This link joins the knuckle of a surgical robot's arm to its yaw joint; 80 are needed a year. Put the datum on the knuckle's axis, which runs along y, with x along the link and z up. The knuckle is a 94 mm drum, and its output face lies at y = -36: six M4 screws on a 40 mm circle, a 4 mm dowel and a 17 mm pilot. A 72 mm cap closes the access to those screws with hooks in a 58 mm opening. The yaw drive is a cartridge along x, at z = -20, with its output face at x = 195; it seats by a 64 mm h7 body and an 84 mm flange, 20 mm behind that face, with six M4 screws on 74 mm, and reaches 100 mm back. A guiding knob with an M8 stud stands on top at x = 113, z = 47, tilted 26° back. The knuckle turns 170° and its drive peaks at 70 N m. A 5 mm cable runs inside.

A hollow body with a deep room for the cartridge and a cable way round the knuckle calls for cores, and 80 a year suit sand casting in A356, milled only at the joints.

The body starts 50 mm from the knuckle's axis, so it clears the drum by 3 mm as it folds. Only a cheek on one side reaches back to the output. The cheek is 18.5 mm thick and about 66 mm high where it joins the body, so 70 N m stresses it to about 5 MPa. An 8 mm flange takes the output's screws, and the 58 mm opening outside it gives room for a key.

Body walls are 6 mm, with 1.5° draft to both sides of a parting plane at z = 0. The core opens at the yaw end, where the 64 mm seat is then bored. The top rises in a ramp, square to the knob's stud, whose thread goes through the wall. A core set 6 mm below the body's top at the ramp's two ends would climb faster than the ramp, as it stops short of the crest, and leave only about 4.5 mm of wall for that thread, and under 4 mm at the ramp's crest. So the core's top lies 1 mm lower at the ramp's foot and 2.5 mm lower at its crest, which gives 6 mm all along.

The model, in build123d:

```python
"""Lower link."""

import math
from functools import cache
from build123d import *

DRAFT = math.tan(math.radians(1.5))  # sand castings
CAST_WALL, STOCK = 5, 2.5  # wall of a casting, and its stock on machined faces
PITCH = {2: 0.4, 2.5: 0.45, 3: 0.5, 4: 0.7, 5: 0.8, 6: 1, 8: 1.25, 10: 1.5, 12: 1.75, 16: 2}  # ISO 261 coarse
CLEAR = {2: 2.4, 2.5: 2.9, 3: 3.4, 4: 4.5, 5: 5.5, 6: 6.6, 8: 9, 10: 11, 12: 13.5, 16: 17.5}  # ISO 273 medium
GEAR_FLANGE = {25: 115, 20: 95, 17: 84}
GEAR_CIRCLE, GEAR_SCREWS = {25: 102, 20: 84, 17: 74}, {25: 12, 20: 6, 17: 6}  # M4
GEAR_BODY = {25: 90, 20: 74, 17: 64}  # h7, in an H7 seat
GEAR_SEAT = {25: -21, 20: -19, 17: -20}
OUTPUT_CIRCLE = {25: 57, 20: 46, 17: 40}  # six screws and a dowel
OUTPUT_SCREW = {25: 5, 20: 4, 17: 4}
DOWEL = 4
DOWEL_ANGLE = 30
TUBE_OD = 17
RIM_GAP, FLANGE_T, JOINT_ROOM = 1.5, 8, -107  # between two links; an output flange; depth of the room for a cartridge
CAP_HOOK = 0.5
CAP_GROOVE = (6, 8.5)
SWING_LENGTH = 170
SWING_DROP = 80
SWING_BODY = (-68, -8)
BEAM_LENGTH = 480
BEAM_DROP = 108
SHOULDER_FACE = -42
SHOULDER_OUTSIDE = 67
ELBOW_DROP = 118
ELBOW_FACE = 40
ELBOW_OUTSIDE = 66
TWIST_AHEAD, TWIST_DROP, TWIST_FLANGE = 14, 166, (76, 10)
KNUCKLE_DROP = 57
KNUCKLE_FACE = -36
KNUCKLE_OUTSIDE = -58
YAW_AHEAD, YAW_DROP = 195, 20
KNOB_PAD = ((84, 33), (142, 61))  # the ramp that the guiding knob stands on
LOWER_ROWS = [(50, -43, 43, -42, 20, 13), (KNOB_PAD[0][0], -47, 47, -60, KNOB_PAD[0][1], 16), (KNOB_PAD[1][0], -48, 48, -67, KNOB_PAD[1][1], 20), (YAW_AHEAD + 1.5, -48, 48, -68, 28, 23)]
LOWER_CHEEK = [(0, -56, -37.5, -40, 38, 5), (56, -56, -37.5, -44, 22, 5), (150, -46, -30, -44, 14, 5)]
ADD, CUT, KEEP = Mode.ADD, Mode.SUBTRACT, Mode.INTERSECT
X, Y, Z = Vector(1, 0, 0), Vector(0, 1, 0), Vector(0, 0, 1)
HERE = Location()
STANDING = (Align.CENTER, Align.CENTER, Align.MIN)
SIDE = Plane.XZ  # a side view: x and z as drawn, its normal along -y


def aim(point, way):
    """A frame at point whose z runs along way."""
    way = Vector(way).normalized()
    across = Z if abs(way.X) > 0.9 else X
    return Plane(Vector(point), across - way * across.dot(way), way).location


def spot(frame, *point):
    return (frame * Pos(*point)).position


def heading(frame, way):
    return spot(frame, *way) - frame.position


def polar(radius, degrees, z=0):
    return Vector(radius * math.cos(math.radians(degrees)), radius * math.sin(math.radians(degrees)), z)


def bolt_circle(d, count, z=0, start=0):
    return [polar(d / 2, start + 360 * k / count, z) for k in range(count)]


def rods(d, points, way, length, mode=ADD, at=HERE):
    with Locations(*(at * aim(p, way) for p in points)):
        Cylinder(d / 2, length, align=STANDING, mode=mode)


def holes(d, points, way, depth, at=HERE):
    rods(d, points, way, depth, CUT, at)


def tapped(m, points, way, depth, at=HERE):
    """Blind threads, with the tap drill's run-out below them."""
    holes(m, points, way, depth, at)
    holes(round(m - PITCH[m], 1), points, way, depth + 2.5 * PITCH[m], at)


def outline(corners, plane=Plane.XY):
    """A face through corners (u, v) or (u, v, radius)."""
    ring = [(plane.from_local_coords(c[:2]), c[2] if len(c) > 2 else 0) for c in corners]
    net, edges = control_points(ring), []
    for k, (a, corner, b, weight) in enumerate(net):
        if ring[k][1]:
            edges.append(Edge.make_three_point_arc(a, (a + b + corner * 2 * weight) / (2 + 2 * weight), b))
        if (b - net[(k + 1) % len(net)][0]).length > 1e-5:
            edges.append(Edge.make_line(b, net[(k + 1) % len(net)][0]))
    return Face(Wire(edges))


def plate(corners, low, high, plane=Plane.XY, mode=ADD):
    """That outline, extruded from low to high along the plane's normal."""
    extrude(outline(corners, plane.offset(low)), high - low, dir=plane.z_dir, mode=mode)


def turned(profile, mode=ADD, at=HERE):
    """A profile of (diameter, z) or (diameter, z, radius), revolved about z."""
    revolve(at * outline([(p[0] / 2, *p[1:]) for p in profile], SIDE), Axis(at.position, heading(at, Z)), mode=mode)


def control_points(ring):
    """For each corner (point, radius) of a ring: where its arc starts, the corner, where it ends, and the arc's weight."""
    count, net = len(ring), []
    sides = [[ring[(k + step) % count][0] - p for step in (-1, 1)] for k, (p, _) in enumerate(ring)]
    halves = [math.radians(a.get_angle(b)) / 2 for a, b in sides]
    runs = [r / math.tan(half) for (_, r), half in zip(ring, halves)]
    for k, ((p, r), (a, b)) in enumerate(zip(ring, sides)):
        run = r and runs[k] * min(1, 0.98 * a.length / (runs[k] + runs[k - 1]), 0.98 * b.length / (runs[k] + runs[(k + 1) % count]))
        net.append((p + a.normalized() * run, p, p + b.normalized() * run, math.sin(halves[k])))
    return net


def moved_in(rows, wall):
    """The control points of a cover's inner face."""
    out, rise = [], sum((b - a for a, b in zip(rows[0], rows[-1])), Vector())
    for i, row in enumerate(rows):
        winding, new = math.copysign(1, ring_axis(row).dot(rise)), []
        for k, p in enumerate(row):
            edges, moves = (p - row[k - 1], row[(k + 1) % len(row)] - p), []
            runs = [(rows[j + 1][k] - rows[j][k]).normalized() for j in (i - 1, i) if 0 <= j < len(rows) - 1]
            for run in runs:
                a, b = (run.cross(edge).normalized() * winding for edge in edges)
                moves.append((a + b) * (wall / (1 + a.dot(b))))
            move, crease = (moves[0] + moves[-1]) / 2, runs[0].cross(runs[-1])
            if crease.length > 0.02:
                move += sum((u * (moves[1] - moves[0]).cross(v).dot(crease) for u, v in (runs, runs[::-1])), Vector()) / (2 * crease.dot(crease))
            new.append(p + move)
        out.append(new)
    return out


def ring_axis(points):
    return sum((p.cross(q) for p, q in zip(points, points[1:] + points[:1])), Vector()).normalized()


def run_out(row, before, rim, past):
    """A row of points, run on from the row before to a plane that lies past the rim."""
    axis = ring_axis(rim)
    axis *= math.copysign(1, axis.dot(row[0] - before[0]))
    return [p + (p - q) * ((past - (p - rim[0]).dot(axis)) / (p - q).dot(axis)) for p, q in zip(row, before)]


def skin(rings, blend=0, wall=0, closed=True, past=4):
    """A loft through rings of rounded corners (point, radius). blend: how far each inner ring's crease is rounded, one size or one a ring. With wall: the room inside."""
    nets, count = [control_points(ring) for ring in rings], len(rings[0])
    weights = [w for corner in nets[len(nets) // 2] for w in (1, corner[3], 1)]
    nets = [[p for corner in net for p in corner[:3]] for net in nets]
    strips = [s for k in range(count) for s in ([3 * k, 3 * k + 1, 3 * k + 2], [3 * k + 2, (3 * k + 3) % (3 * count)]) if len(s) == 2 or rings[0][k][1]]

    def toward(i, j, size):
        share = min(size * len(nets[i]) / sum((p - q).length for p, q in zip(nets[i], nets[j])), 0.48)
        return [p + (q - p) * share for p, q in zip(nets[i], nets[j])]

    rows, bands = [nets[0]], []
    for i, size in enumerate([*(blend if isinstance(blend, (tuple, list)) else [blend] * (len(nets) - 2)), 0], 1):
        bands.append(slice(len(rows) - 1, len(rows) + 1))
        if size:
            bands.append(slice(len(rows), len(rows) + 3))
        rows += [toward(i, i - 1, size), nets[i], toward(i, i + 1, size)] if size else [nets[i]]
    if wall:
        rows = moved_in(rows, wall)
    bands, faces = [rows[span] for span in bands], []
    if wall:
        bands = [[run_out(rows[0], rows[1], nets[0], past), rows[0]], *bands]
        if not closed:
            bands.append([rows[-1], run_out(rows[-1], rows[-2], nets[-1], past)])
        elif abs((nets[-1][0] - nets[-2][0]).dot(ring_axis(nets[-1]))) > 0.01:
            bands[-1][-1] = run_out(rows[-1], rows[-2], nets[-1], -wall)
    for band in bands:
        for strip in strips:
            p = [[net[c] for c in strip] for net in band]
            if len(band) == len(strip) == 2 and abs((p[0][1] - p[0][0]).cross(p[1][0] - p[0][0]).normalized().dot(p[1][1] - p[0][0])) < 1e-7:
                faces.append(Face(Wire.make_polygon([*p[0], *p[1][::-1]])))
            else:
                faces.append(Face.make_bezier_surface(p, [[weights[c] for c in strip]] * len(band)))
    ridges = [i for i, s in enumerate(strips) if len(s) == 2 and not rings[0][s[0] // 3][1]]
    for net in (bands[0][0], bands[-1][-1]):
        rim = [Edge.make_line(net[s[0]], net[s[1]]) if len(s) == 2 else Edge.make_bezier(*(net[c] for c in s), weights=[weights[c] for c in s]) for s in strips]
        if len(ridges) == 2:  # a drafted end: two flats that meet at the parting
            ridge = Edge.make_line(*(net[strips[i][0]] for i in ridges))
            faces += [Face(Wire([*half, ridge])) for half in (rim[ridges[0]:ridges[1]], rim[ridges[1]:] + rim[:ridges[0]])]
        else:
            faces.append(Face(Wire(rim)))
    return Solid(Shell(faces))


def limb(rows, blend=0, wall=0, plane=Plane.XY, r=8):
    """A link along x through rows (x, y0, y1, z0, z1, bevel), drafted from the parting z = 0. With wall: the room inside."""
    rings = []
    for k, (x, y0, y1, z0, z1, bevel) in enumerate(rows):
        end = (k == 0) - (k == len(rows) - 1)
        y0, y1, z0, z1, c = y0 + wall, y1 - wall, z0 + wall, z1 - wall, bevel - 0.6 * wall
        up, down, small = (z1 - c) * DRAFT, (-z0 - c) * DRAFT, min(max(r - wall, 2), c)
        corners = [(y1, 0), (y1 - up, z1 - c), (y1 - up - c, z1), (y0 + up + c, z1), (y0 + up, z1 - c), (y0, 0), (y0 + down, z0 + c), (y0 + down + c, z0), (y1 - down - c, z0), (y1 - down, z0 + c)]
        rings.append([(plane.from_local_coords((x + end * (wall + abs(z) * DRAFT), y, z)), small if z else 0) for y, z in corners])
    return skin(rings, blend)


def flange_screws(size, z):
    return bolt_circle(GEAR_CIRCLE[size], GEAR_SCREWS[size], z)


def output_screws(size, z):
    return bolt_circle(OUTPUT_CIRCLE[size], 6, z)


def dowel(size):
    return [polar(OUTPUT_CIRCLE[size] / 2, DOWEL_ANGLE)]


def seat_cuts(size, face, top=STOCK):
    """(diameter, from, to) along the joint's axis, for the link that holds a cartridge."""
    return [(face, top, -RIM_GAP), (GEAR_FLANGE[size] + 2, -RIM_GAP, GEAR_SEAT[size]), (GEAR_BODY[size], GEAR_SEAT[size], GEAR_SEAT[size] - 24)]


def flange_cuts(face):
    """The same for the link on the output, seen from the joint."""
    return [(face, STOCK + 1, 0), (TUBE_OD, 0, -FLANGE_T - 1)]


def cap_cuts(face, opening, depth):
    """A cap's seat and the pocket below it."""
    return [(face, STOCK + 2, 0), (opening, 0, -depth), (opening + 4 * CAP_HOOK, -CAP_GROOVE[0], -CAP_GROOVE[1])]


def bore(frame, cuts):
    for d, top, floor in cuts:
        holes(d, [(0, 0, top)], -Z, top - floor, frame)


def seat_holes(frame, size):
    tapped(4, flange_screws(size, GEAR_SEAT[size]), -Z, 10, frame)


def flange_holes(frame, size):
    holes(CLEAR[OUTPUT_SCREW[size]], output_screws(size, 0), Z, FLANGE_T + 1, frame)
    holes(DOWEL + 0.1, dowel(size), Z, 5, frame)


def seat_core(frame, size, depth=JOINT_ROOM, wider=4):
    """The core that leaves a cartridge's room, with stock on its seats, and its print."""
    mouth, neck, seat = GEAR_FLANGE[size] + 2 - 2 * STOCK, GEAR_BODY[size] - 2 * STOCK, GEAR_SEAT[size]
    room = GEAR_BODY[size] + wider
    turned([(0, 25), (mouth - 3, 24), (mouth, 1), (mouth - 1, seat + STOCK + 0.5), (neck, seat + STOCK), (neck - 1, seat - 18), (room, seat - 23), (room - 1, depth + 1), (0, depth)], at=frame)


A1_FLANGE, A2_FLANGE = aim((0, 0, 0), -Z), aim((SWING_LENGTH, 0, -SWING_DROP), Z)
A3_FLANGE, A3_SEAT = aim((BEAM_LENGTH, SHOULDER_FACE, -BEAM_DROP), -Y), aim((0, SHOULDER_FACE, 0), -Y)
A4_SEAT, A4_FLANGE = aim((ELBOW_FACE, 0, -ELBOW_DROP), X), aim((ELBOW_FACE, 0, 0), X)
A5_SEAT = aim((TWIST_AHEAD, 0, -TWIST_DROP), -Z)
A6_SEAT, A6_FLANGE = aim((0, KNUCKLE_FACE, -KNUCKLE_DROP), -Y), aim((0, KNUCKLE_FACE, 0), -Y)
YAW_SEAT, YAW_FLANGE = aim((YAW_AHEAD, 0, -YAW_DROP), X), aim((0, 0, 0), X)
FLIP = Rot(180, 0, 0)
SWING_CAPS = aim((0, 0, SWING_BODY[0]), -Z), aim((SWING_LENGTH, 0, SWING_BODY[1]), Z)
BEAM_CAP, REAR_CAP = aim((BEAM_LENGTH, -SHOULDER_OUTSIDE, -BEAM_DROP), -Y), aim((0, SHOULDER_OUTSIDE, 0), Y)
ELBOW_CAP, WRIST_CAP = aim((ELBOW_OUTSIDE, 0, 0), X), aim((0, KNUCKLE_OUTSIDE, 0), -Y)
KNOB_AT = aim(((KNOB_PAD[0][0] + KNOB_PAD[1][0]) / 2, 0, (KNOB_PAD[0][1] + KNOB_PAD[1][1]) / 2), (KNOB_PAD[0][1] - KNOB_PAD[1][1], 0, KNOB_PAD[1][0] - KNOB_PAD[0][0]))
MACHINED = {
    "swing link": [(A1_FLANGE * FLIP, flange_cuts(118)), (SWING_CAPS[1], cap_cuts(92, 72, SWING_DROP + SWING_BODY[1] - FLANGE_T)),
                   (A2_FLANGE * FLIP, flange_cuts(112)), (SWING_CAPS[0], cap_cuts(92, 72, -SWING_BODY[0] - FLANGE_T))],
    "beam": [(HERE, seat_cuts(25, 134)), (A3_FLANGE * FLIP, flange_cuts(112)), (BEAM_CAP, cap_cuts(112, 72, SHOULDER_OUTSIDE + SHOULDER_FACE - FLANGE_T))],
    "shoulder": [(A3_SEAT, seat_cuts(25, 130)), (A4_SEAT, seat_cuts(20, 106, 25)), (REAR_CAP, cap_cuts(102, 72, CAP_GROOVE[0] + 1)[:2])],
    "upper link": [(A5_SEAT, seat_cuts(17, 120)), (A4_FLANGE * FLIP, flange_cuts(78)), (ELBOW_CAP, cap_cuts(98, 58, ELBOW_OUTSIDE - ELBOW_FACE - FLANGE_T))],
    "knuckle": [(A6_SEAT, seat_cuts(17, 98, 14)), (HERE, [(100, STOCK + 2, -RIM_GAP + 1), (TWIST_FLANGE[0], 0, -TWIST_FLANGE[1]), (50, -TWIST_FLANGE[1], -21)])],
    "lower link": [(YAW_SEAT, seat_cuts(17, 124)), (A6_FLANGE * FLIP, flange_cuts(76)), (WRIST_CAP, cap_cuts(80, 58, KNUCKLE_FACE - KNUCKLE_OUTSIDE - FLANGE_T))],
    "bent link": [(YAW_FLANGE * FLIP, flange_cuts(122))],
}


def roof(frame, d, z0, z1, parting):
    """A round boss across the pull. The stock on its face z1 falls away to both sides of the parting plane."""
    way, centre = heading(frame, Z) * math.copysign(1, z1 - z0), spot(frame, 0, 0, z1)
    ridge = centre - parting.z_dir * parting.to_local_coords(centre).Z
    high = STOCK + 0.5
    with BuildPart() as boss:
        rods(d, [spot(frame, 0, 0, z0)], way, abs(z1 - z0) + high)
        if (off := (ridge - centre).length) > 1:  # its sides run on to the parting
            half = [(d / 2 - 0.1, 0), (d / 2 + 0.4, off), (0.3 * d, 0.38 * d)]
            plate([*half, *((-u, v) for u, v in half[::-1])], -abs(z1 - z0), high, Plane(centre, (ridge - centre).cross(way), way))
        plate([(-d, -d), (d, -d), (d, high - d * DRAFT), (0, high), (-d, high - d * DRAFT)], -d, d, Plane(ridge, parting.z_dir, parting.z_dir.cross(way)), KEEP)
    add(boss.part)


def machine(name, casting):
    outside, core = casting
    add(outside)
    add(core, mode=CUT)
    for frame, cuts in MACHINED[name]:
        bore(frame, cuts)


@cache
def lower_link_casting():
    thick = KNUCKLE_FACE - KNUCKLE_OUTSIDE
    with BuildPart() as outside:
        add(limb(LOWER_ROWS, (8, 8)))
        add(limb(LOWER_CHEEK, 10))
        turned([(0, 0.5), (68, 0.5), (84, 2.5), (86, thick - 6, 3), (76, thick - 0.5), (0, thick - 0.5)], at=A6_FLANGE)
        roof(A6_FLANGE, 70, 6, 0, Plane.XY)
        roof(WRIST_CAP, 77, -3, 0, Plane.XY)
    with BuildPart() as core:
        foot = (*LOWER_ROWS[1][:4], KNOB_PAD[0][1] - 1, LOWER_ROWS[1][5])  # lowered, so that the core's top runs along the ramp
        crest = (KNOB_PAD[1][0] + 4, *LOWER_ROWS[2][1:4], KNOB_PAD[1][1] - 2.5, LOWER_ROWS[2][5])
        add(limb([LOWER_ROWS[0], foot, crest], (8,), CAST_WALL + 1))
        seat_core(YAW_SEAT, 17, -70, 8)
        add(limb([(YAW_AHEAD + 3, -44, 44, -64, 24, 14), (YAW_AHEAD + 26, -44, 44, -64, 24, 14)]))  # core print
        add(limb([(25, -51, -43, -10, 10, 3), (54, -51, -43, -10, 10, 3), (74, -42, -26, -10, 10, 3)], plane=Plane.XY.offset(1)))  # cable way
    return outside.part, core.part


@cache
def make_lower_link():
    with BuildPart() as link:
        machine("lower link", lower_link_casting())
        seat_holes(YAW_SEAT, 17)
        flange_holes(A6_FLANGE, 17)
        holes(8, [(0, 0, 1)], -Z, 10, KNOB_AT)
    return link.part


result = make_lower_link()
```
